- Front wall of a square photometer cell: the beam enters here. It also shows the user which side is the front.
- Measure from the inner face, the foot and the upright centreline.
- Two side walls meet the inner face in strips 5.00 to 6.25 mm either side of the centreline, over the full height. The foot stands on a flat base. Both joints must be leak-tight, and the glass neighbours expand by 3.3 µm per metre and kelvin.
- The rim, shared with the other walls, is 43.75 mm above the foot. The lid's flat underside rests there, and its boss, 9.6 mm square, hangs 1.7 mm into the mouth, 0.2 mm clear of the inner face. Pipette tips pass the inner edge.
- The holder pocket leaves 1.32 mm outside the inner face and 6.32 mm either side of the centreline.
- Fingers press with up to 5 N over a height of 10 mm.
- Light of 340 to 1,000 nm; water, ethanol and acetone; 5 to 80 °C, with ethanol only to 70 °C and acetone only to 50 °C.
- 20,000 a year.

Light, acetone and the neighbours' expansion together point to borosilicate glass 3.3, fused without glue. The plate is diced from sheet and ground. Its inner face is lapped and polished before fusing, while a lap can still reach it.

It is 12.5 mm wide, so it covers both side walls and its ends form the cell's upright corners. Thickness is 1.25 mm, at least 1.20 mm after polishing. A 5 N pinch on a strip 10 mm high over the 10 mm span gives 12.5 N·mm / 2.4 mm³ = 5.2 MPa, below the 7 MPa I allow for annealed glass.

The outer upright edges and the outer top edges have 0.3 mm bevels against chips. Inside the rim a lead-in 0.5 mm wide and 0.29 mm deep takes the knocks of pipette tips. It fades out before the side-wall seams, and 0.45 mm of flat rim stays for the lid. The front sign is fired print, so it adds no shape.

The part in FreeCAD (millimetres):

```python
"""Marked window. Its ends form the cell's upright corners.

The origin is the middle of the cell's underside: the foot is at z = 1.25,
the inner face at y = -5 and the upright centreline at x = 0.
"""

from math import radians, tan

import FreeCAD as App
import Part
from FreeCAD import Vector

PATH = 10.0  # light path; across it, the gauge core of the fusing fixture sets the same size
WALL = 1.25  # windows, side walls and base
WIDTH = PATH + 2 * WALL
HEIGHT = 45.0
WALL_HEIGHT = HEIGHT - WALL  # the walls stand on the base
BEVEL = 0.3  # on the cell's twelve outer edges, against chipping
MOUTH_LEAD, MOUTH_SLOPE = 0.5, 30  # lead-in: its width, and its angle to the rim
MOUTH_CORNER = 1.5  # tip radius of the diamond cone that grinds it, so it runs out short of the seams


def prism(points, direction):
    """Closed outline through the points, extruded along direction."""
    return Part.Face(Part.makePolygon(points + points[:1])).extrude(direction)


side = WIDTH / 2
inner, outer = -PATH / 2, -WIDTH / 2  # the window's two faces, in y

# Flush sides and bevelled edges: the outlines from the front, from above and from the side
front = prism(
    [
        Vector(-side, inner, WALL),
        Vector(side, inner, WALL),
        Vector(side, inner, HEIGHT - BEVEL),
        Vector(side - BEVEL, inner, HEIGHT),
        Vector(-side + BEVEL, inner, HEIGHT),
        Vector(-side, inner, HEIGHT - BEVEL),
    ],
    Vector(0, -WALL, 0),
)
above = prism(
    [
        Vector(-side, inner, WALL),
        Vector(-side, outer + BEVEL, WALL),
        Vector(-side + BEVEL, outer, WALL),
        Vector(side - BEVEL, outer, WALL),
        Vector(side, outer + BEVEL, WALL),
        Vector(side, inner, WALL),
    ],
    Vector(0, 0, WALL_HEIGHT),
)
profile = prism(
    [
        Vector(-side, inner, WALL),
        Vector(-side, outer, WALL),
        Vector(-side, outer, HEIGHT - BEVEL),
        Vector(-side, outer + BEVEL, HEIGHT),
        Vector(-side, inner, HEIGHT),
    ],
    Vector(WIDTH, 0, 0),
)
plate = front.common(above).common(profile)

# The mouth's lead-in: the cone's path along the window, and a quarter turn at each end
centre = PATH / 2 - MOUTH_CORNER
radius = MOUTH_CORNER + MOUTH_LEAD  # of the cone at the rim
tip = HEIGHT - radius * tan(radians(MOUTH_SLOPE))
section = Part.Face(
    Part.makePolygon(
        [
            Vector(centre, -centre, tip),
            Vector(centre, -centre - radius, HEIGHT),
            Vector(centre, -centre, HEIGHT),
            Vector(centre, -centre, tip),
        ]
    )
)
straight = section.extrude(Vector(-2 * centre, 0, 0))
corner = section.revolve(Vector(centre, -centre, 0), Vector(0, 0, 1), 90)
other_corner = corner.mirror(Vector(0, 0, 0), Vector(1, 0, 0))

result = plate.cut([straight, corner, other_corner]).removeSplitter()
Part.show(result)
```
